This is one long side of a battery box hung under a drone, 242 mm long and 137 mm high. Positions are from the middle of its lower edge. Tapped blocks behind it take M3 screws 6 mm up at −82, −22, 22 and 82 mm, where the floor hangs, and 133 mm up at −75, 18 and 80 mm, where the body holds the box. Two latch keepers sit at −115.6 mm, beside the door, each with M2.5 holes 15 mm apart, centred 42 and 92 mm up. Packs and payload weigh 7 kg, shared by two sides, and landings reach 3 g. The packs warm up in flight and need air. We need 300 a year, light, and cut without conductive dust.

The side is a hanger: load enters along the bottom row of screws and leaves at the top. Half of 7 kg at 3 g is 103 N, or an average of 34 N on three top screws. In 1.6 mm sheet that is 34 / (3 × 1.6) = 7 MPa, so thin FR4 is enough, drilled and routed in one go.

For cooling there are ten upright slots, 48 × 7 mm, about 33 cm² in all. They stand upright so that the strips beside them run straight up from the lower screws. Two rows leave a 12 mm band across the middle, which ties the strips together. The slots end 12 mm or more from the nearest block screw's hole and stay well clear of the keepers' holes by the door.

The part in CadQuery (millimetres):

```python
"""Latch side. y is the height above the ground, so the middle of the lower edge lies at (0, 299)."""

import cadquery as cq

SHEET = 2  # body plates, box floor and tray
PANEL = 1.6  # walls, deck, box sides, back and door
M3_CLEAR = 3.2
M25_CLEAR = 2.7
FLOOR_Z = 438
BODY_Z = FLOOR_Z - SHEET
BOX_HALF_L = 121
BOX_Z = 299
BOX_H = BODY_Z - BOX_Z
VENT_Y, VENT_Z, VENT = (-67.5, -37.5, 0, 37.5, 67.5), (336, 396), (48, 7)
CUBE = 8
LOW_SCREWS_Y = (-82, -22, 22, 82)
HIGH_SCREWS_Y = (-75, 18, 80)
DOOR_FACE = -BOX_HALF_L - PANEL
LATCH_Z = (341, 391)
KEEPER_Y = DOOR_FACE + 7
KEEPER_PITCH = 15
KEEPER_HOLES_Z = [z + s * KEEPER_PITCH / 2 for z in LATCH_Z for s in (-1, 1)]


def box_side(bolts):
    return (
        cq.Workplane("XY")
        .moveTo(0, BOX_Z + BOX_H / 2)
        .rect(2 * BOX_HALF_L, BOX_H)
        .pushPoints([(y, z) for y in VENT_Y for z in VENT_Z])
        .slot2D(*VENT, angle=90)
        .pushPoints([(y, BOX_Z + SHEET + CUBE / 2) for y in LOW_SCREWS_Y] + [(y, BODY_Z - CUBE / 2) for y in HIGH_SCREWS_Y])
        .circle(M3_CLEAR / 2)
        .pushPoints(bolts)
        .circle(M25_CLEAR / 2)
        .extrude(PANEL)
    )


result = box_side([(KEEPER_Y, z) for z in KEEPER_HOLES_Z])
```
